- Closes the cable end of an oil-filled underwater motor, guides the shaft's free end and holds spare oil.
- Datum: motor axis and the tube's end face, z away from the motor.
- Tube: 88 outside; bore 84.4 for the first 9.5, then narrowing to 83. Three 4.2 screw holes 6 inside, at 90, 210 and 330 degrees.
- Bearing 10 x 26 x 8, from z = -20. Another bearing takes all thrust.
- A rolling diaphragm, 72 across its rim, seats at z = 46.2 and moves 9 inward for 22 ml. A nose seats at z = 50 with four M3 on an 80 circle, at 45, 135, 225 and 315 degrees; its spigot, 72.92 across, clamps the diaphragm's rim.
- The motor's leads, a bundle 5 across, run through this part and out through the middle of the diaphragm.
- A cradle of 88 bore holds the body at 270 degrees and needs a key at z = 30.
- It needs an M8 x 1 filling point and a seat for a zinc anode with an M4 screw.
- Salt water outside.
- Six a year.

One turned piece of 6061 does the work of bearing carrier, oil chamber and diaphragm seat, so only one joint to the tube needs sealing.

The bearing seat is 26.02 across and 9 deep. The 8 wide bearing slides in it with 1 to spare, so warming can't load it endwise. Three 8 mm holes, one of which also takes the motor's leads, carry oil past it to a chamber 66 across and 42 deep. That is 144 ml, ample for the 22 ml stroke.

The chamber wall is 11. The M4 holes for anode and key stop about 2.6 short of the oil. Only the filling thread goes through, at 330 degrees, clear of the cradle. The M3 threads lie midway in the rim outside the diaphragm, with about 2 of metal on each side.

An O-ring groove on the inner, 82.94 step seals in the tube beyond its screw holes. The part is anodised, with spigot, threads and anode seat left bare so that the zinc protects the body.

The model, in CadQuery:

```python
"""Front support. The tube's end face, the brief's datum, lies at z = 232 here. Holds the spare oil. The front bearing, 10 x 26 x 8, slides in its seat (G7) with room behind it, so it takes no thrust."""

import math
import cadquery as cq

BODY_R = 44
CAP_Z = 232
NOSE_Z = 282
SUPPORT_R = 41.5
SUPPORT_L = 20
FRONT_BEARING_Z = CAP_Z - SUPPORT_L
MOUTH_R = 42.2
MOUTH_L = 9.5
CHAMBER_R = 33
CHAMBER_Z = 236
DIAPHRAGM_R = 36.5
DIAPHRAGM_Z = 278.2
OIL_HOLE_R = 22
OIL_ANGLE = 330
FILL_Z = 259
PAD_ANODE_Z = 266
TUBE_SCREW_ZS, TUBE_SCREW_ANGLES, CONE_SCREW_ANGLES = (71, 226), (90, 210, 330), (30, 150, 270)
NOSE_SCREW_R = 40
NOSE_SCREW_ANGLES = (45, 135, 225, 315)
KEY_Z = 262  # the head of a screw keys the thruster into its cradle
PITCH = {3: 0.5, 4: 0.7}


def sin(a):
    return math.sin(math.radians(a))


def cos(a):
    return math.cos(math.radians(a))


def polar(r, a, *z):
    return (r * cos(a), r * sin(a), *z)


def tapped(at, along, size, depth):
    """The thread and its deeper core hole, each as (at, along, diameter, depth)."""
    pitch = PITCH[size]
    return [(at, along, size, depth), (at, along, round(size - pitch + 0.04, 1), depth + 3 * pitch)]


def drill(part, bores):
    """Sinks the holes into the part."""
    for at, along, d, depth in bores:
        part = part.cut(cq.Workplane(obj=cq.Solid.makeCylinder(d / 2, depth, cq.Vector(*at), cq.Vector(*along))))
    return part


def turned(*corners):
    """Turns a half section about z. A corner is (r, z) or (r, z, chamfer)."""
    points = []
    for before, corner, after in zip(corners[-1:] + corners[:-1], corners, corners[1:] + corners[:1]):
        p = cq.Vector(*corner[:2])
        if len(corner) == 3:
            points += [p + (cq.Vector(*q[:2]) - p).normalized() * corner[2] for q in (before, after)]
        else:
            points.append(p)
    return cq.Workplane("XZ").polyline([(p.x, p.y) for p in points]).close().revolve(360, (0, 0), (0, 1))


SMALL_GLAND = 1.95
SMALL_GLAND_W = 3.3
SMALL_GLAND_IN = 3.7
SUPPORT_FIT, MOUTH_FIT, LAND_L = SUPPORT_R - 0.03, MOUTH_R - 0.03, MOUTH_L - 0.5


def tube_screw_bores(z):
    return [bore for a in TUBE_SCREW_ANGLES for bore in tapped(polar(MOUTH_FIT, a, z), polar(-1, a, 0), 4, 8)]


FILL_PORT = (polar(BODY_R, OIL_ANGLE, FILL_Z), polar(-1, OIL_ANGLE, 0), 8, BODY_R - CHAMBER_R + 1)
PAD_ANODE_TAP = tapped((BODY_R, 0, PAD_ANODE_Z), (-1, 0, 0), 4, 6.3)
FRONT_SUPPORT_BORES = (tube_screw_bores(TUBE_SCREW_ZS[1]) + [(polar(OIL_HOLE_R, a, FRONT_BEARING_Z), (0, 0, 1), 8, CHAMBER_Z - FRONT_BEARING_Z) for a in CONE_SCREW_ANGLES]
                       + [bore for a in NOSE_SCREW_ANGLES for bore in tapped(polar(NOSE_SCREW_R, a, NOSE_Z), (0, 0, -1), 3, 8)]
                       + [FILL_PORT] + PAD_ANODE_TAP + tapped((0, -BODY_R, KEY_Z), (0, 1, 0), 4, 6.3))

z, groove, seat = FRONT_BEARING_Z, FRONT_BEARING_Z + SMALL_GLAND_IN, 13.01
support = turned((seat, z, 0.5), (SUPPORT_FIT, z, 0.8), (SUPPORT_FIT, groove), (SUPPORT_R - SMALL_GLAND, groove), (SUPPORT_R - SMALL_GLAND, groove + SMALL_GLAND_W),
                 (SUPPORT_FIT, groove + SMALL_GLAND_W), (SUPPORT_FIT, CAP_Z - LAND_L - 1), (MOUTH_FIT, CAP_Z - LAND_L), (MOUTH_FIT, CAP_Z),
                 (BODY_R, CAP_Z, 0.3), (BODY_R, NOSE_Z, 0.3), (DIAPHRAGM_R, NOSE_Z, 0.3), (DIAPHRAGM_R, DIAPHRAGM_Z),
                 (CHAMBER_R, DIAPHRAGM_Z, 0.8), (CHAMBER_R, CHAMBER_Z), (10, CHAMBER_Z), (10, z + 9), (seat, z + 9))

result = drill(support, FRONT_SUPPORT_BORES)
```
